A stair-climbing truck needs its main controls on the flat outer plate of one track, over a hatch that gives access to the wiring. 300 a year.

Origin: the hatch's centre. The hatch is 52 mm wide and 60 mm high.

- M4 screw points: 22 mm to either side, at 40 mm below and 37 mm above the centre.
- The plate is 78 mm wide. A battery door begins 43 mm above the centre.
- With the tracks lowered for stairs, a wheel of 200 mm diameter stands 7 mm off the plate, its axle 66 mm right of the centre and 88 mm below it.
- Controls to hold: a key switch and a charging socket, both 12 mm threads with 16 mm heads and 14 mm nuts behind; a rocker switch, body 18 × 34 mm, flange 20.4 × 36.4 mm; a lamp, 8 mm.
- Rocker and lamp snap into sheet 2 mm thick.
- All bodies and nuts must pass the hatch, and the controls must be usable with gloves.
- Rain and knocks.

The snap-in parts set the thickness, so this is flat 2 mm sheet, laser-cut in one pass with no bends. 5052-H32 stands the weather without paint. But bare sheet on the plate would let rain in behind it. So a 1 mm gasket of closed-cell EPDM, glued to the panel's back, fills the overlap round the hatch, and each control's head or flange sits on a thin bead of neutral silicone. The gasket is squeezed to about 0.7 mm. The lower right screw needs a button head, 2.2 mm high, to stay 2 mm clear of the tyre.

Rain could still pass through the controls themselves. The electrics' designer is asked for types with sealed fronts in the same sizes, and for a cap on the charging socket, at most 5 mm high.

At 72 × 88 mm with 3 mm corners it overlaps the hatch by 10 mm at each side and at least 11 mm above and below. It stops 2 mm short of the battery door. Four 4.5 mm holes meet the screw points.

The controls stand in two columns. Rocker and charging socket are 14 mm left of centre, at +11 and −18 mm. The key switch is 14 mm right at +20 mm, with the lamp below it at 5 mm right and +3 mm. All bodies and nuts stay inside the hatch. About 10 mm remains between the key switch's head and the rocker's flange.

The tyre decides these places. On stairs it stands in front of the hatch's lower right corner: a lamp at 17 mm right and −19 mm would lie 15 mm inside its edge, out of sight. With the rocker on the right, at the same height, the tyre would cover its lower right corner, up to 10 mm high, and a glove couldn't press the rocker's lower end. On the left the rocker's flange is 7 mm clear of the tyre, and 3 mm above the charging socket's head. The key switch's head is 12 mm clear of the tyre, and the lamp's centre lies nearly 10 mm outside it. Only the charging socket's head reaches under the tyre's edge, by 2 mm. The tyre's shoulder is rounded there and over 15 mm off the plate, while the 5 mm head and its cap end 13 mm off it.

Cut-outs are 0.2 mm larger than the parts: 12.2 mm, 8.2 mm and 18.2 × 34.2 mm.

The part in FreeCAD (millimetres):

```python
"""Switch panel, seen from outside. y is the height above the floor with the tracks raised: the hatch's centre is at (0, 290). The back lies on z = 0, and a 1 mm gasket is glued to it round the hatch."""

import FreeCAD as App
import Part
from FreeCAD import Vector

SIDES = (-1, 1)
CLEAR = {3: 3.4, 4: 4.5, 5: 5.5, 6: 6.6, 8: 9, 10: 11}  # ISO 273 clearance holes
BLOCK_Z = (250, 342, 514)
BLOCK_SCREW_U = 22
COVER_WIDE = 72
COVER_T = 2
COVER_CORNER = 3
PANEL_Z = (243, 331)
PANEL_SCREW_Z = 327
KEY_AT, CHARGE_AT, SPEED_AT, LAMP_AT = (14, 310), (-14, 272), (-14, 301), (5, 293)  # on stairs the tyre covers the hatch's lower right corner
SPEED_CUT = (18, 34)
BUTTON_D = 12
LAMP_D = 8
SWITCH_PLAY = 0.2
PANEL_SCREWS = [(k * BLOCK_SCREW_U, z) for z in (BLOCK_Z[0], PANEL_SCREW_Z) for k in SIDES]


def cover(bottom, top, rounds, oblong=None):
    part = Part.makeBox(COVER_WIDE, top - bottom, COVER_T, Vector(-COVER_WIDE / 2, bottom, 0))
    part = part.makeFillet(COVER_CORNER, [e for e in part.Edges if e.BoundBox.ZLength > COVER_T / 2])
    cuts = [Part.makeCylinder(d / 2, COVER_T + 2, Vector(x, y, -1)) for d, places in rounds for x, y in places]
    if oblong:
        wide, high = SPEED_CUT[0] + SWITCH_PLAY, SPEED_CUT[1] + SWITCH_PLAY
        cuts.append(Part.makeBox(wide, high, COVER_T + 2, Vector(oblong[0] - wide / 2, oblong[1] - high / 2, -1)))
    return part.cut(cuts)


result = cover(*PANEL_Z, [(CLEAR[4], PANEL_SCREWS), (BUTTON_D + SWITCH_PLAY, [KEY_AT, CHARGE_AT]), (LAMP_D + SWITCH_PLAY, [LAMP_AT])], SPEED_AT)
Part.show(result)
```
